A machine's rear wall has a service hatch that is taken off often. The wall is only 2 mm sheet, too thin to hold the screws.

1. The opening is 500 mm wide and 900 mm high. The hatch is a 2 mm sheet of 550 x 950 mm that weighs 8 kg.
2. On each side the wall has three clearance holes, 12.5 mm outside the opening's edge, at the middle and 450 mm above and below it.
3. The hatch's screws are M5 x 10 and come from outside.
4. The long edges of the opening must not flap when the hatch is off.
5. Nothing may narrow the opening.
6. Two to a machine, 240 a year, painted with the wall.

Flat bar behind each long edge holds the screws and stiffens the sheet in one piece.

After hatch and wall, 6 mm of each screw is left. A 5 mm bar uses it fully and gives about six turns of M5 thread; the wall alone would give two and a half. The threads go right through, so paint and dust can be pushed out.

The bar is 25 mm wide with its holes in the middle, so its edge lies flush with the opening. At 950 mm long it passes the opening by 25 mm at top and bottom and stays hidden behind the hatch.

It is sawn from S235 bar, drilled, tapped and welded to the wall. Its holes are symmetrical, so either end may be up.

The model, in FreeCAD:

```python
"""Hatch strip. Stiffens a side of the hatchway, and takes the hatch's screws."""

import FreeCAD as App
import Part
from FreeCAD import Vector

HATCH_H = 900
HATCH_LAP = 25
HATCH_STRIP_T, HATCH_SCREW_Z = 5, (-HATCH_H / 2, 0, HATCH_H / 2)
Y = Vector(0, 1, 0)

length = HATCH_H + 2 * HATCH_LAP
strip = Part.makeBox(HATCH_LAP, HATCH_STRIP_T, length, Vector(-HATCH_LAP / 2, -HATCH_STRIP_T, -length / 2))
screw_holes = [Part.makeCylinder(5 / 2, HATCH_STRIP_T, Vector(0, -HATCH_STRIP_T, z), Y) for z in HATCH_SCREW_Z]

result = strip.cut(screw_holes)
Part.show(result)
```
